An insulated test pin comes out through a flange. This fitting keeps its bush in place and carries the earthing cap. Datum: the flange's boss face, outward positive.

Interfaces:
- Flange port: M20 × 1.5, threaded 15.5 deep.
- Epoxy bush: a 13.9 mm collar whose shoulder is at −14.5, and an 8 mm neck from there to +31, where the live pin begins. The bush needs a little end play.
- Cap: M16 × 1, threaded to 11 mm from its rim. The rim seats at +8, on a flat that also takes a 17 × 2 O-ring held in a 20.5 mm recess.

Duty: at least 12 mm of air between this part and the live pin with the cap off, for a 2 kV test. It conducts cap to flange. Tightened to 30 Nm and held with a 24 mm spanner while the cap is undone. Outdoors.

Stainless 303 stands the weather and cuts cleanly, and hexagon bar of 24 mm brings the spanner flats with it. The body is sawn off and turned and threaded at both ends.

The hexagon is 8 mm high. Its inner face seats on the boss, and its outer face is the stop for the cap and the seat for the O-ring.

The M20 end is 14 mm long. It stops 0.5 mm short of the bush's shoulder, so tightening the body does not squeeze the epoxy. The 11 mm bore passes the 8 mm neck but keeps the 13.9 mm collar in.

The M16 end is only 9 mm long. It finishes at +17, which leaves 14 mm of air to the pin at +31.

Both threads have a relief beside the hexagon, so the threads run out cleanly and the faces meet. The thinnest wall, at the M16 relief, is 1.7 mm.

The part in CadQuery (millimetres):

```python
"""Tap body."""

import math

import cadquery as cq

FINE_PITCH = 1.5
TAP_AF = 24
TAP_HEX_H = 8
TAP_D, TAP_L = 20, 14  # M20 x 1.5 into the flange
CAP_D = 16
CAP_PITCH = 1
NIPPLE_L = 9
TAP_BORE, RELIEF = 11, (2, 0.8)  # width and depth of a thread relief, in pitches


def threaded_end(d, pitch, length):
    """A male thread on z = 0, with its relief and chamfer."""
    width, sink = (k * pitch for k in RELIEF)
    return (
        cq.Workplane("XY")
        .circle(d / 2 - sink)
        .extrude(width)
        .faces(">Z")
        .workplane()
        .circle(d / 2)
        .extrude(length - width)
        .faces(">Z")
        .edges()
        .chamfer(1)
    )


result = (
    cq.Workplane("XY")
    .polygon(6, TAP_AF / math.cos(math.pi / 6))
    .extrude(TAP_HEX_H)
    .union(threaded_end(TAP_D, FINE_PITCH, TAP_L).rotate((0, 0, 0), (1, 0, 0), 180))
    .union(threaded_end(CAP_D, CAP_PITCH, NIPPLE_L).translate((0, 0, TAP_HEX_H)))
    .faces(">Z")
    .workplane()
    .hole(TAP_BORE)
)
```
